A robot joint's strain wave gear is a thin cup whose boss is bolted to the output, and the screws need something to pull on inside the cup. Take the boss's inner face as datum; the boss is 32 mm across. Eight M4 screws on a 24 mm circle come through it and reach 4.5 mm past the datum, each tightened to about 6 kN. Midway between them, four places on the circle take 3 mm pins that carry up to 100 N m between gear and output. A cable tube of 16 mm outside diameter must be held on the axis. The motor shaft's nose, 22 mm across, ends 5.5 mm from the datum and turns at 3600 rpm; a seal of 22 x 30 x 4 mm must run on it and keep the gear's grease in. The wave generator begins at 17 mm. Yearly need: 900.

One ring can be nut, pin holder, tube holder and seal housing at once. I turn it from 42CrMo4 bar, 32 mm across like the boss, then tap and ream it. The floor is 5 mm thick: the screws get 4 mm of full thread, equal to their diameter, and end before they reach the seal. That also leaves 0.5 mm to the shaft's nose.

The screw circle lies midway in the floor, with 2 mm of metal to the bore and 2 mm to the rim. The pin holes are 2.98 mm, so the pins are pressed in and stay put while cup and output slide onto them. The 16.04 mm bore leaves a film for bonding the cable tube. Above the floor a collar 1 mm thick rises 4.5 mm and holds the seal in a 30 mm seat. The whole ring is 9.5 mm high, well short of the wave generator.

The part in OpenSCAD (millimetres):

```openscad
// Large nut ring. Lies inside the flexspline and takes the hub screws and pins; its collar holds the seal that keeps the gear's grease from brake and board.
// The boss's inner face, the brief's datum, lies at z = -28.2 here, and the collar rises from the floor toward +z.

$fn = 96;
eps = 0.01;

EDGE = 0.5;  // lead-in chamfer
FINE = 0.3;  // chamfer on thin walls
BOND = 0.04;  // play of a bonded seat
DOWEL_FIT = 0.02;  // a reamed hole under its dowel to grip it, or over to slide on it
RUNNING_GAP = 0.5;  // between a front ring and the next link
SEAL = 4;  // width of both lip seals
HUB_PIN = [3, 18];  // dowels in the nut ring: they clock flexspline, clamp and output flange, and carry the torque

front = 50;
roller_w = 10;
clamp_t = 2.5;
boss_t = 4.3;
nut_t = 5;
hub_circle = 24;
hub_pins = 4;
hub_screws = 8;
hub_screw = 4;
tube_od = 16;
nose_seal_od = 30;

// Places along the joint's axis. z = 0 is the side port's axis, the output faces -z, the port +x.
z_nose = -front + RUNNING_GAP;
z_roller = z_nose + SEAL + EDGE;
z_clamp = z_roller + roller_w;
z_cup = z_clamp + clamp_t;
z_nut = z_cup + boss_t;
z_collar = z_nut + nut_t;

// Evenly spaced children; the first lies half a pitch off +x unless start says otherwise.
module circle_of(diameter, count, start = undef) {
    first = is_undef(start) ? 180 / count : start;
    for (k = [0 : count - 1])
        rotate([0, 0, first + 360 * k / count])
            translate([diameter / 2, 0, 0])
                children();
}

module nut_ring_section() {
    bore = (tube_od + BOND) / 2;
    seat = nose_seal_od / 2;
    top = z_collar + SEAL + EDGE;
    polygon([
        [bore, z_nut + FINE], [bore + FINE, z_nut],
        [seat + 1 - FINE, z_nut], [seat + 1, z_nut + FINE],
        [seat + 1, top - FINE], [seat + 1 - FINE, top],
        [seat + FINE, top], [seat, top - FINE],
        [seat, z_collar],
        [bore, z_collar]
    ]);
}

module hole(diameter) {
    translate([0, 0, z_nut - eps])
        cylinder(d = diameter, h = nut_t + 2 * eps);
}

difference() {
    rotate_extrude() nut_ring_section();
    circle_of(hub_circle, hub_screws) hole(hub_screw);
    circle_of(hub_circle, hub_pins, 0) hole(HUB_PIN[0] - DOWEL_FIT);
}
```
